- Carries a battery module's 180 A from its last cell's plus pole to the module fuse, at no more than 2.5 A/mm² between joints.
- Datum: x from the module's middle, y back from the front plate's rear face, z up from the underside.
- Pole: aluminium, 16 mm across, flat top at (−49.5, 120, 212.7).
- Fuse: copper blade 24 mm wide, front face at y 24.65; M8 bolt from the front at x −76, z 28.
- The way between them leads through a notch in the end plate (x ±110, floor at z 198.5), under a lid at z 226.5, then down in front of a steel strap at y 51.65.
- A minus conductor crosses in front of it: rear face y 22, z 184 to 208.
- It floats at up to 934 V, so it needs 8 mm of air to other metal.
- Dry plant room, 35 °C. 32,000 a year.

The bar has to pass behind one conductor at the top and end in front of a fuse blade at the bottom. I stamp it from 4 mm aluminium 1350, which can be welded to the aluminium pole. Nickel plating keeps the bolted joint with the copper blade from oxidising.

A width of 24 mm gives 180 / (24 × 4) = 1.9 A/mm². From the pole the bar runs forward 14 mm above the notch and 9.8 mm below the lid, then folds down. There its rear face is 9.65 mm from the strap, and its front face 16 mm behind the minus conductor. Between z 100 and z 70 it steps 17 mm forward, so that it lies flat on the blade. A 9 mm hole takes the bolt.

The bolt is 26.5 mm further left than the pole. That sidestep is cut into the flat blank, so all folds stay parallel and need no twist.

The model, in OpenSCAD:

```openscad
// Plus lead bar. Passes behind the minus bar, and steps forward to the fuse.

$fn = 96;
eps = 0.01;

CLEAR_M8 = 9;  // clearance hole, ISO 273 medium
TRAY_T = 2;
BEAD_H = 3;
CELL_T = 71.7;
CELL_H = 204.6;
POLE_PITCH = 123;
POLE_H = 2.6;
CELLS_IN_ROW = 8;
CELL_PITCH = 78;
ROW_X = 111;
BLOCK_Y = 393;
LINER_T = 0.5;
BLOCK_L = (CELLS_IN_ROW - 1) * CELL_PITCH + CELL_T;
FIRST_CELL_Y = BLOCK_Y - (CELLS_IN_ROW - 1) / 2 * CELL_PITCH;
LINER_Z = TRAY_T + BEAD_H;
CELL_Z = LINER_Z + LINER_T;
POLE_Z = CELL_Z + CELL_H + POLE_H;
INNER_POLE_X = ROW_X - POLE_PITCH / 2;
END_T = 30;
END_Y = BLOCK_Y - (BLOCK_L / 2 + LINER_T);
BAR_END = 15;
WELD_HOLE = 4;
LEAD_W = 24;
LEAD_T = 4;
LEAD_Y = 40;  // where it runs across behind the front plate
LEAD_TOP = POLE_Z - LEAD_T - 0.5;
CORNER_R = 3;
BLOCK_FACE = END_Y - END_T;
TERMINAL_X = -186;
CARTRIDGE_PITCH = 110;
CARTRIDGE_Z = 28;
CARTRIDGE_X = TERMINAL_X + CARTRIDGE_PITCH;
STANDOFF_H = 25;
BLADE_Y = BLOCK_FACE - STANDOFF_H;  // the blades' backs; the bars lie before them
BLADE_BAR_Y = BLADE_Y - 1.5 * LEAD_T;
JOGGLE_Z = [100, 70];
BEND_STEPS = 24;

function way(a, b) = (b - a) / norm(b - a);
function left(w) = [-w.y, w.x];
function turned(v, a) = [v.x * cos(a) - v.y * sin(a), v.x * sin(a) + v.y * cos(a)];

// One side of the bend at a corner, between the ways w0 and w1; r is the middle line's radius.
function bend(corner, w0, w1, t, r, side) =
    let (a = atan2(cross(w0, w1), w0 * w1),
         centre = corner - w0 * r * tan(abs(a) / 2) + left(w0) * sign(a) * r)
    [for (i = [0 : BEND_STEPS])
        centre + turned(left(w0), a * i / BEND_STEPS) * (side * t / 2 - sign(a) * r)];

// One side of a strip, from its first point to its last.
function strip_side(p, t, r, side) =
    let (n = len(p) - 1)
    concat(
        [p[0] + left(way(p[0], p[1])) * side * t / 2],
        [for (k = [1 : n - 1])
            each bend(p[k], way(p[k - 1], p[k]), way(p[k], p[k + 1]), t, r, side)],
        [p[n] + left(way(p[n - 1], p[n])) * side * t / 2]);

// Section of sheet t thick along a middle line, with the inside radius t at each bend.
module strip(middle, t) {
    a = strip_side(middle, t, 1.5 * t, 1);
    b = strip_side(middle, t, 1.5 * t, -1);
    polygon(concat(a, [for (i = [len(b) - 1 : -1 : 0]) b[i]]));
}

// Extrudes a section in (y, z) from x0 to x1.
module along_x(x0, x1) {
    translate([x0, 0, 0])
        rotate([90, 0, 90])
            linear_extrude(x1 - x0)
                children();
}

// Rounds the outer and inner corners of a blank.
module round_corners(r) {
    offset(r = r) offset(delta = -r)
        offset(r = -r) offset(delta = r)
            children();
}

// From the first pole over the end plate, and down into the lane.
module pole_end(from_x) {
    y0 = LEAD_Y - LEAD_W;
    intersection() {
        along_x(from_x - LEAD_W, from_x + LEAD_W)
            strip([[FIRST_CELL_Y + BAR_END + LEAD_T, POLE_Z + LEAD_T / 2],
                   [LEAD_Y, POLE_Z + LEAD_T / 2],
                   [LEAD_Y, LEAD_TOP - LEAD_W / 2]], LEAD_T);
        translate([0, 0, LEAD_TOP - LEAD_W])
            linear_extrude(2 * LEAD_W)
                round_corners(CORNER_R)
                    translate([from_x - LEAD_W / 2, y0])
                        square([LEAD_W, FIRST_CELL_Y + BAR_END - y0]);
    }
}

// Across the lane to x, and down to the fuse.
module drop(from_x, x) {
    bottom = CARTRIDGE_Z - LEAD_W / 2;
    back = LEAD_Y + LEAD_T;
    intersection() {
        along_x(x - LEAD_W, from_x + LEAD_W)
            strip([[LEAD_Y, LEAD_TOP + LEAD_T],
                   [LEAD_Y, JOGGLE_Z[0]],
                   [BLADE_BAR_Y, JOGGLE_Z[1]],
                   [BLADE_BAR_Y, bottom - LEAD_T]], LEAD_T);
        translate([0, back, 0])
            rotate([90, 0, 0])
                linear_extrude(back - BLADE_BAR_Y + LEAD_T)
                    round_corners(CORNER_R)
                        union() {
                            translate([x - LEAD_W / 2, bottom])
                                square([LEAD_W, LEAD_TOP - bottom]);
                            translate([x - LEAD_W / 2, LEAD_TOP - LEAD_W])
                                square([from_x - x + LEAD_W, LEAD_W]);
                        }
    }
}

module lead_bar(from_x, x) {
    difference() {
        union() {
            pole_end(from_x);
            drop(from_x, x);
        }
        // weld hole over the pole
        translate([from_x, FIRST_CELL_Y, POLE_Z + LEAD_T / 2])
            cylinder(d = WELD_HOLE, h = LEAD_T + 2 * eps, center = true);
        // screw hole at the fuse
        translate([x, BLADE_BAR_Y, CARTRIDGE_Z])
            rotate([90, 0, 0])
                cylinder(d = CLEAR_M8, h = LEAD_T + 2 * eps, center = true);
    }
}

lead_bar(-INNER_POLE_X, CARTRIDGE_X);
```
